This block carries a router's spindle up and down. Datum is the lift screw's axis at the block's underside, y to the rear. It runs on 16 mm shafts at (±50, 0) with ball bushes 24 × 30, rated 890 N, two on each, and must move 110 mm between plates 187 mm apart. The screw's nut has a 28 mm body 40 long and a flange 48 × 10, 40 across flats, with six M5 screws on a 38 mm circle. The 100 mm spindle stands at y −99, and its clamp's M6 screws come at x −59 (12.5, 38.5 and 64.5 up) and x 59 (12.5 and 64.5). A fixed sheet guard, 100 wide and 1.5 thick, passes through at y −42 to −43.5; a fixed panel lies at y 22. Switch barrels 8 mm across stand 8 mm out of both plates at (−59, −29), their buttons 8 further. The cutter takes 150 N sideways, 133 mm below the block; thrust reaches 2,120 N. 600 a year.

The stops leave 187 − 110 = 77 mm of height, and I use it all for the bushes. Set 0.5 mm inside each end, their middles are 46 apart. The cut then loads one bush with 150 × (133 + 61.5)/46/2 ≈ 320 N.

The outline, the half-round spindle seat and the guard's window run straight through, so the blank is extruded in 6063 and sawn. Bush bores, nut bore and spindle seat are then bored in one set-up, which keeps spindle and shafts parallel. The bushes are pressed in. Full thrust on the cutter would overload them, with 2,120 × 99/46/2 ≈ 2,300 N each. They reach their 890 N at 890 × 2 × 46/99 ≈ 830 N of thrust, which only a crash brings. After one, the spindle must be taken out and, with the block held up, the nut unscrewed from it and wound down to the lower plate, as the screw's drag would hide a rough bush. The block must then be run over its whole travel by hand, and bushes that run rough and shafts that are dented must be changed before the next cut.

The nut's flange and its 5 mm screw heads need 15 mm. A recess 15.5 deep in the underside hides them, so the block can land flat on the lower plate. The window leaves a 4.5 mm wall behind the spindle and clears the guard by 3 mm at each side. The rear face stops at y 20, 2 mm short of the panel. Pockets of 10 × 14 mm take the switches and still press their buttons 2 mm at the stop.

The part in build123d (millimetres):

```python
"""Z slide."""

import math
from build123d import *

SIDES = (-1, 1)
HIGH = (Align.CENTER, Align.CENTER, Align.MAX)
PITCH = {3: 0.5, 4: 0.7, 5: 0.8, 6: 1, 8: 1.25}
THREAD = {3: 7, 4: 8, 5: 13, 6: 16, 8: 22}  # depth of a blind thread
RUN_OUT = 3  # pitches drilled beyond a blind thread
LEAD_IN = 0.5
HEAD_W = 135
SLIDE_H = 77
Z_BUSH = (16, 24, 30)
Z_SHAFT_X = 50
SPINDLE_D = 100
SPINDLE_AHEAD = 99
SLIDE_REAR = 20
WINDOW = [(30, -27), (42, -39), (53, -39), (53, -50), (46, -61), (37, -58)]  # half of the shield's way through the slide
SEAT_WALL = 4.5
RECESS_W, RECESS_FRONT, RECESS_DEEP, RECESS_R = 52, -22, 15.5, 6  # for the ball nut's flange
CLAMP_X = 59
CLAMP_PITCH = 26
CLAMP_ROWS = [SLIDE_H / 2 + k * CLAMP_PITCH for k in (-1, 0, 1)]
CLAMP_SCREWS = [(-CLAMP_X, z) for z in CLAMP_ROWS] + [(CLAMP_X, z) for z in CLAMP_ROWS[::2]]
NUT_D = 28
FLANGE_PCD = 38
NUT_HOLES = [(FLANGE_PCD / 2 * math.cos(math.radians(a)), FLANGE_PCD / 2 * math.sin(math.radians(a))) for a in (0, 45, 135, 180, 225, 315)]
Z_SWITCH = (-59, -29)
SWITCH_POCKET_D, SWITCH_POCKET = 10, 14  # in the slide


def at(points, z=0):
    return [(x, y, z) for x, y in points]


def facing(points, normal):
    """Places whose z axis points out of the face."""
    return [Plane(origin=point, z_dir=normal).location for point in points]


def mouth(places, d, size):
    """The chamfer on the rim of a hole."""
    with Locations(*places):
        Cone(d / 2 - size, d / 2 + size, 2 * size, align=HIGH, mode=Mode.SUBTRACT)


def bore(places, d, depth=None, lead_in=0):
    with Locations(*places):
        Hole(d / 2, depth)
    if lead_in:
        mouth(places, d, lead_in)


def tapped(places, size, depth=None):
    """Blind threads, drilled deeper than they are tapped."""
    depth = depth or THREAD[size]
    bore(places, size, depth)
    bore(places, size - PITCH[size], depth + RUN_OUT * PITCH[size])


Z_SHAFTS = [(side * Z_SHAFT_X, 0) for side in SIDES]


def slide_section(seat=SPINDLE_D):
    """Origin on the Z screw."""
    with BuildSketch() as window:
        Polygon(*WINDOW[::-1], *[(-x, y) for x, y in WINDOW], align=None)
        with Locations((0, -SPINDLE_AHEAD)):
            Circle(SPINDLE_D / 2 + SEAT_WALL, mode=Mode.SUBTRACT)
        fillet(window.vertices(), 2)
    with BuildSketch() as section:
        with Locations((0, SLIDE_REAR)):
            Rectangle(HEAD_W, SLIDE_REAR + SPINDLE_AHEAD, align=(Align.CENTER, Align.MAX))
        fillet(section.vertices().group_by(Axis.Y)[-1], 2)
        with Locations((0, -SPINDLE_AHEAD)):
            Circle(seat / 2, mode=Mode.SUBTRACT)
        add(window.sketch, mode=Mode.SUBTRACT)
    return section.sketch


def recess_outline():
    """Open to the rear of the slide."""
    with BuildSketch() as outline:
        with Locations((0, RECESS_FRONT)):
            RectangleRounded(RECESS_W, SLIDE_REAR - RECESS_FRONT + 2 * RECESS_R, RECESS_R, align=(Align.CENTER, Align.MIN))
    return outline.sketch


SLIDE_CLAMP_HOLES = [(x, -SPINDLE_AHEAD, z) for x, z in CLAMP_SCREWS]

with BuildPart() as slide:
    extrude(slide_section(), amount=SLIDE_H)
    extrude(recess_outline(), amount=RECESS_DEEP, mode=Mode.SUBTRACT)
    bore(facing([(0, 0, RECESS_DEEP)], (0, 0, -1)), NUT_D, lead_in=LEAD_IN)
    tapped(facing(at(NUT_HOLES, RECESS_DEEP), (0, 0, -1)), 5)
    for z, way in ((0, -1), (SLIDE_H, 1)):
        bore(facing(at(Z_SHAFTS, z), (0, 0, way)), Z_BUSH[1], lead_in=LEAD_IN)
        bore(at([Z_SWITCH], z), SWITCH_POCKET_D, SWITCH_POCKET)
    tapped(facing(SLIDE_CLAMP_HOLES, (0, -1, 0)), 6, THREAD[6] + 1)

result = slide.part
```
